- Closes the battery well in a drone's belly and carries the battery in flight.
- Datum: craft's centre, z = 0 on the upper face of the tray, which is 0.9 mm thick; front toward −y.
- Well: 36.4 mm wide, y −60 to 73 at its roof, open below. Draft makes its mouth 0.35 mm larger on every side.
- Battery: 143 g, 35 mm wide, lying on the door from y −2 to 70. A foam pad presses it down lightly. Plugs and leads fill the well's front end.
- Tray slots for holding the door: 6.6 mm wide and 5.4 mm long, centred on x ±23.2, with rear ends at y 2.3 and 56.3.
- M2 thread in the tray at (0, −66.5).
- Flight at up to 2.1 times gravity.
- Cooling air must enter ahead of the battery.
- Opened often by staff, with one small tool.
- 10,000 a year.

In flight the door carries 0.143 × 9.81 × 2.1 = 2.9 N, plus the pad's push. Four hooks take this beside the battery, at y 2 and 56, either side of its middle at y 34. One screw at the front then only has to stop the door sliding back, and is all that staff undo.

The door goes up into the slots and slides 3 mm aft, which brings each hook over the tray with 0.2 mm of play. Each hook stands on a small ear and its lip overhangs the ear's end. Mould steel can thus reach under the lip, and no slide is needed.

PP bears repeated opening. The plate is 1.1 mm thick and laps the well's mouth by 1.65 mm. Pairs of ribs outside, 2.6 mm high, run from hook to hook so that the plate does not sag. They also give the thumb a grip.

Seven slots of 22 × 2.5 mm let air in ahead of the battery. Two low ribs inside centre the door's front end in the well, to within 0.4 mm.

The model, in FreeCAD:

```python
"""Battery door. The battery lies flat on it, and four hooks beside the battery hang the door on the tray; it slides aft to bring them over the tray, and a screw locks it. z = 0 on the tray's upper face."""

import math
import FreeCAD as App
import Part
from FreeCAD import Vector

DRAFT = 0.6  # degrees, on moulded walls
CLEAR_D = 2.3
TRAY_T = 0.9
BATTERY = (35, 72, 30)
BATTERY_Y = 34
PAD_ROOM = 3
WELL_HALF = 18.2
WELL_Y = (-60, BATTERY_Y + BATTERY[1] / 2 + PAD_ROOM)
DOOR_T, DOOR_LAP, DOOR_SLIDE, DOOR_SCREW_Y, DOOR_RIB = 1.1, 2, 3, -66.5, (1.1, 2.6)
HOOK_Y, HOOK_W, HOOK_L, HOOK_ROOT, HOOK_T, HOOK_PLAY = (2, 56), 6, 2.6, 1.8, 1.4, 0.2
HOOKS = [(side * (WELL_HALF + DOOR_LAP + HOOK_W / 2), y) for side in (1, -1) for y in HOOK_Y]


def lean(height, degrees=DRAFT):
    """How far a drafted wall leans over that height."""
    return height * math.tan(math.radians(degrees))


def outline(points):
    return Part.makePolygon([Vector(*p) for p in points + points[:1]])


def block(x, y, root, tip, draft=DRAFT):
    """A drafted block along z between the pairs x and y, which hold at its tip."""
    rims = []
    for z, more in ((root, lean(abs(tip - root), draft)), (tip, 0)):
        x0, x1, y0, y1 = min(x) - more, max(x) + more, min(y) - more, max(y) + more
        rims.append(outline([(x0, y0, z), (x1, y0, z), (x1, y1, z), (x0, y1, z)]))
    return Part.makeLoft(rims, True, True)


def slot(length, width, y, z, height):
    """A round-ended slot along x, centred on x = 0, that rises from z."""
    r = width / 2
    a = length / 2 - r
    edges = [
        Part.LineSegment(Vector(-a, y - r, z), Vector(a, y - r, z)).toShape(),
        Part.Arc(Vector(a, y - r, z), Vector(a + r, y, z), Vector(a, y + r, z)).toShape(),
        Part.LineSegment(Vector(a, y + r, z), Vector(-a, y + r, z)).toShape(),
        Part.Arc(Vector(-a, y + r, z), Vector(-a - r, y, z), Vector(-a, y - r, z)).toShape(),
    ]
    return Part.Face(Part.Wire(edges)).extrude(Vector(0, 0, height))


(front, rear), top, (thick, high) = WELL_Y, -TRAY_T, DOOR_RIB
half, end = WELL_HALF + DOOR_LAP, rear + DOOR_LAP
under = top - DOOR_T

door = Part.makeBox(2 * half, end - DOOR_SCREW_Y + 4, DOOR_T, Vector(-half, DOOR_SCREW_Y - 4, under))
door = door.makeFillet(3, [e for e in door.Edges if abs(e.Length - DOOR_T) < 1e-6])
cuts = [Part.makeCylinder(CLEAR_D / 2, DOOR_T, Vector(0, DOOR_SCREW_Y, under))]
# Cooling air comes in ahead of the battery
for i in range(7):
    cuts.append(slot(22, 2.5, front / 2 + 6 * (i - 3), under, DOOR_T))
door = door.cut(cuts)

adds = [Part.makeBox(HOOK_W, HOOK_W, DOOR_T, Vector(x - HOOK_W / 2, y - HOOK_W, under)) for x, y in HOOKS]
# Two ribs in the well's front end centre it
rib = -front - 4 * DOOR_SLIDE
for side in (1, -1):
    adds.append(Part.makeBox(1, rib, 2, Vector(side * (WELL_HALF - 0.6) - 0.5, front / 2 - rib / 2, top)))
# Outside, pairs of ribs carry the battery from hook to hook, and give the thumb a grip
for y in HOOK_Y:
    for at in (y - thick, y - HOOK_W + thick):
        adds.append(block((0.5 - half - HOOK_W, half + HOOK_W - 0.5), (at - thick / 2, at + thick / 2), under, under - high, draft=2))
low, crown = HOOK_PLAY, HOOK_PLAY + HOOK_T
for x, y in HOOKS:
    hook = [(y - HOOK_ROOT, top), (y, top), (y, low), (y + HOOK_L - 0.6, low), (y + HOOK_L, low + 0.3), (y + HOOK_L, crown), (y - HOOK_ROOT, crown)]
    face = Part.Face(outline([(x - HOOK_W / 2, v, w) for v, w in hook]))
    adds.append(face.extrude(Vector(HOOK_W, 0, 0)))

result = door.multiFuse(adds).removeSplitter()
Part.show(result)
```
